The body carries every other part of a small indoor teaching robot. Datum: the floor under the middle of the drive axle, x forward, z up, in mm.

- Two drives, shafts at x 0, z 38. Each case, 40.4 × 20, reaches 10.1 ahead of its shaft. Its lugs seat from outside at y ±47.5, with M3 holes 49.5 × 10 apart. The lead leaves in front.
- Tyres, 76 across, start at y ±62; boards may overhang them.
- Two upright 2.5 wires turn at x −98.5, y ±55, each in two holds with 21.5 clear between. The upper hold's underside, at z 76, takes 55 N upwards.
- Wire and ball sweep 32 round that axis up to z 39, then a cone to z 50.
- On top: 140 × 80 flat, 20 holes for M3 or 4-40, passage for 7.8 × 2.7 plugs, two 18 square sensor seats in front.
- A hand presses its middle with 100 N.
- 300 a year.

Both drives and both swivels must stay in line, so one sheet holds them all: 1.5 mm aluminium 5052-H32, laser-cut and folded, which needs no special tooling at 300 a year. Across the 89 mm deck the hand's 100 N gives about 72 MPa, well below yield.

The deck top at 85.5 mm clears the tyres by 9.5 mm. Each wall has a 40.9 by 20.5 mm window for the drive, a notch for its lead, and four 4.25 mm holes for clinch nuts, so the screws go in from outside.

Two ears with 2.8 mm holes fold out of each wall as swivel bearings. The upper one comes from an opening below it and sees about 115 MPa under 55 N. The wall's lower edge rises to 51 mm at the tail, over the sweeping wire.

The deck has 22 screw holes and a 6 by 29 mm slot for the plugs. Two tabs, 23 by 20.5 mm, slope down in front for sensors.

CAD program (CadQuery, mm):

```python
"""Body."""

import cadquery as cq

TYRE_D = 76
AXLE_Z = TYRE_D / 2
SHEET = 1.5
BEND_R = 1.5  # inside, for all bends
OUTER_R = BEND_R + SHEET
RELIEF = SHEET  # width of slits and bend reliefs
HOLE_D = 3.2  # clears M3 and 4-40
SMALL_HOLE_D = 2.5
CORNER_R = 1
DECK_Z = 85.5
WALL_Y = 47.5  # outer face
DECK_FRONT = 34  # where the bends begin
DECK_REAR = -125
DECK_Y = WALL_Y - OUTER_R
FOLD_Z = DECK_Z - OUTER_R  # where walls and flanges become flat
DECK_HOLES = [(-107, 30.5), (-93.5, 25), (-91, 14.5), (-87, 37.5), (-43, 25), (-29.5, 14.5), (-28, 31), (-15, 30.5), (-13.5, 36), (22.5, 36), (28, 31)]  # mirrored pairs
SLOT_W = 6
LEAD_SLOT_X, LEAD_SLOT_L = -19.5, 29
SIDE_SLOT_X, SIDE_SLOT_Y, SIDE_SLOT_L = 5, 38.5, 22
OVAL_L = 14
OVAL_INSET = 4.6
FLANGE_W = 38
FLANGE_BOTTOM = 62.5  # the rear flange takes the front one's depth and small holes
TOP_ROW_Z = 79.3  # of the holes and slots next under the bends
FLANGE_SLOT_L = 18
FLANGE_HOLE_Y = 15.5  # on one side only
FLANGE_HOLES_Z = (78, 72)
TAB_INNER = FLANGE_W / 2 + RELIEF
TAB_OUTER = 43.5
TAB_L = 20.5
TAB_ANGLE = 52
KEEL_Z = 21.5
WAIST_Z = 51
WAIST_X = -78.5  # the edge falls from here to the keel at 45 degrees
NOSE = [(DECK_FRONT, FOLD_Z - RELIEF), (36.5, FOLD_Z - RELIEF, CORNER_R), (45, 65.5, 12), (20.5, KEEL_Z, 20)]
BELLY = [(WAIST_X + WAIST_Z - KEEL_Z, KEEL_Z, 20), (WAIST_X, WAIST_Z, 20)]
TAIL = [(-124, WAIST_Z, 8), (-133, 66.5, 15), (-126.5, FOLD_Z - RELIEF / 2)]
WALL_HOLES = [(33.5, 77.5), (24, 39), (-3, TOP_ROW_Z), (-88.5, TOP_ROW_Z)]
WALL_SMALL_HOLES = [(-33.5, 76), (-65.5, 76), (-123.5, TOP_ROW_Z)]
WALL_SLOTS = [(29.5, 56.5, -28), (-118.5, 59, 28)]  # middle and slant
WALL_SLOT_L = 12
SWIVEL_X, SWIVEL_Y = -98.5, 55
EAR_W = 10.5
EAR_TIP_Y = 59
EAR_L = EAR_TIP_Y - WALL_Y - BEND_R  # flat length
EAR_CORNER_R = 1.5
EARS_Z = (54.5, 77.5)
EAR_WINDOW_Z = 63.5  # lower edge of the opening that the upper ear is folded out of; it passes the die
SERVO_L, SERVO_W = 40.4, 20
SERVO_NOSE = 10.1  # from the shaft to the nearer end
SERVO_MID = SERVO_NOSE - SERVO_L / 2
LUG_PITCH = (49.5, 10)
LUG_HOLES = [(SERVO_MID + i * LUG_PITCH[0] / 2, j * LUG_PITCH[1] / 2) for i in (-1, 1) for j in (-1, 1)]
WINDOW_PLAY = 0.5
NOTCH_D = 5.6  # half round, in the wall: it passes the grommet with the lead bent down beside it
ROD_BORE = 2.8  # in the ears, for the 2.5 wire
CLINCH_SHANK = (4.25, 0.6)


def deck_sheet():
    """The flat of the deck."""
    return (
        cq.Workplane("XY", origin=(0, 0, DECK_Z))
        .moveTo((DECK_FRONT + DECK_REAR) / 2, 0)
        .rect(DECK_FRONT - DECK_REAR, 2 * DECK_Y)
        .extrude(-SHEET)
        .pushPoints([(x, side * (FLANGE_W + RELIEF) / 2) for x in (DECK_FRONT, DECK_REAR) for side in (-1, 1)])
        .circle(RELIEF / 2)
        .cutBlind(-SHEET)
        .pushPoints([(x, side * y) for x, y in DECK_HOLES for side in (-1, 1)])
        .circle(HOLE_D / 2)
        .cutBlind(-SHEET)
        .pushPoints([(LEAD_SLOT_X, 0)])
        .rect(SLOT_W - 2 * CORNER_R, LEAD_SLOT_L - 2 * CORNER_R)
        .offset2D(CORNER_R)
        .cutBlind(-SHEET)
        .pushPoints([(SIDE_SLOT_X, -SIDE_SLOT_Y), (SIDE_SLOT_X, SIDE_SLOT_Y)])
        .rect(SIDE_SLOT_L - 2 * CORNER_R, SLOT_W - 2 * CORNER_R)
        .offset2D(CORNER_R)
        .cutBlind(-SHEET)
        .pushPoints([(DECK_FRONT - OVAL_INSET, 0), (DECK_REAR + OVAL_INSET, 0)])
        .slot2D(OVAL_L, SLOT_W, 90)
        .cutBlind(-SHEET)
    )


def wall_sheet():
    """The flat of a side wall."""
    corners = [(DECK_FRONT, FOLD_Z), *NOSE, *BELLY, *TAIL, (DECK_REAR, FOLD_Z - RELIEF / 2), (DECK_REAR, FOLD_Z)]
    wall = (
        cq.Workplane("XZ", origin=(0, -WALL_Y, 0))
        .polyline([c[:2] for c in corners])
        .close()
        .extrude(-SHEET)
    )
    for x, z, radius in (c for c in corners if len(c) == 3):
        corner = cq.selectors.NearestToPointSelector((x, SHEET / 2 - WALL_Y, z))
        wall = wall.edges("|Y").edges(corner).fillet(radius)
    wall = (
        wall.pushPoints(WALL_HOLES)
        .circle(HOLE_D / 2)
        .cutBlind(-SHEET)
        .pushPoints(WALL_SMALL_HOLES)
        .circle(SMALL_HOLE_D / 2)
        .cutBlind(-SHEET)
    )
    for x, z, slant in WALL_SLOTS:
        wall = wall.pushPoints([(x, z)]).slot2D(WALL_SLOT_L, HOLE_D, slant).cutBlind(-SHEET)
    wall = (
        wall.pushPoints([(SERVO_MID, AXLE_Z)])  # window for a standard servo
        .rect(SERVO_L + WINDOW_PLAY - 2 * CORNER_R, SERVO_W + WINDOW_PLAY - 2 * CORNER_R)
        .offset2D(CORNER_R)
        .cutBlind(-SHEET)
        .pushPoints([(SERVO_NOSE, AXLE_Z)])  # notch for the lead
        .circle(NOTCH_D / 2)
        .cutBlind(-SHEET)
        .pushPoints([(x, AXLE_Z + z) for x, z in LUG_HOLES])  # for the clinch nuts
        .circle(CLINCH_SHANK[0] / 2)
        .cutBlind(-SHEET)
    )
    for ear_z, bottom in zip(EARS_Z, (WAIST_Z - RELIEF, EAR_WINDOW_Z)):  # room for each ear, with its reliefs
        root = ear_z + BEND_R
        inner, middle, outer = EAR_W / 2, (EAR_W + RELIEF) / 2, EAR_W / 2 + RELIEF
        wall = (
            wall.moveTo(SWIVEL_X - outer, bottom)
            .lineTo(SWIVEL_X - outer, root)
            .threePointArc((SWIVEL_X - middle, root + RELIEF / 2), (SWIVEL_X - inner, root))
            .lineTo(SWIVEL_X + inner, root)
            .threePointArc((SWIVEL_X + middle, root + RELIEF / 2), (SWIVEL_X + outer, root))
            .lineTo(SWIVEL_X + outer, bottom)
            .close()
            .cutBlind(-SHEET)
        )
    return wall


def leaf(width, length, radius):
    """The flat beyond a bend: x along the bend about its middle, y away from it."""
    return (
        cq.Workplane("XY")
        .moveTo(0, length / 2)
        .rect(width, length)
        .extrude(-SHEET)
        .edges("|Z and >Y")
        .fillet(radius)
    )


def flange_sheet():
    return (
        leaf(FLANGE_W, FOLD_Z - FLANGE_BOTTOM, CORNER_R)
        .pushPoints([(0, FOLD_Z - TOP_ROW_Z)])
        .slot2D(FLANGE_SLOT_L, HOLE_D)
        .cutBlind(-SHEET)
        .pushPoints([(-FLANGE_HOLE_Y, FOLD_Z - z) for z in FLANGE_HOLES_Z])
        .circle(SMALL_HOLE_D / 2)
        .cutBlind(-SHEET)
    )


def ear_sheet():
    return (
        leaf(EAR_W, EAR_L, EAR_CORNER_R)
        .pushPoints([(0, SWIVEL_Y - WALL_Y - BEND_R)])
        .circle(ROD_BORE / 2)
        .cutBlind(-SHEET)
    )


def folded(width, angle, flat):
    """A bend and the flat beyond it. It leaves along +Y from the X axis, where its outer face lies on z = 0, and turns down."""
    bend = (
        cq.Workplane("XZ")
        .moveTo(0, -SHEET / 2)
        .rect(width, SHEET)
        .revolve(angle, (0, -OUTER_R), (-1, -OUTER_R))
    )
    return bend.union(flat.rotate((0, 0, -OUTER_R), (-1, 0, -OUTER_R), angle))


flange = folded(FLANGE_W, 90, flange_sheet())
tab = folded(TAB_OUTER - TAB_INNER, TAB_ANGLE, leaf(TAB_OUTER - TAB_INNER, TAB_L, CORNER_R))
ear = folded(EAR_W, 90, ear_sheet())

side_bend = (
    cq.Workplane("XY", origin=(0, 0, FOLD_Z))
    .moveTo((DECK_FRONT + DECK_REAR) / 2, SHEET / 2 - WALL_Y)
    .rect(DECK_FRONT - DECK_REAR, SHEET)
    .revolve(90, (0, -DECK_Y), (-1, -DECK_Y))
)
side = wall_sheet().union(side_bend)
for z in EARS_Z:
    side = side.union(ear.rotate((0, 0, 0), (1, 0, 0), -90).translate((SWIVEL_X, SHEET - WALL_Y, z + BEND_R)))
side = side.union(
    tab.rotate((0, 0, 0), (0, 0, 1), -90).translate((DECK_FRONT, -(TAB_INNER + TAB_OUTER) / 2, DECK_Z))
)

body = (
    deck_sheet()
    .union(side)
    .union(side.mirror("XZ"))
    .union(flange.rotate((0, 0, 0), (0, 0, 1), -90).translate((DECK_FRONT, 0, DECK_Z)))
    .union(flange.rotate((0, 0, 0), (0, 0, 1), 90).translate((DECK_REAR, 0, DECK_Z)))
)

result = body
```
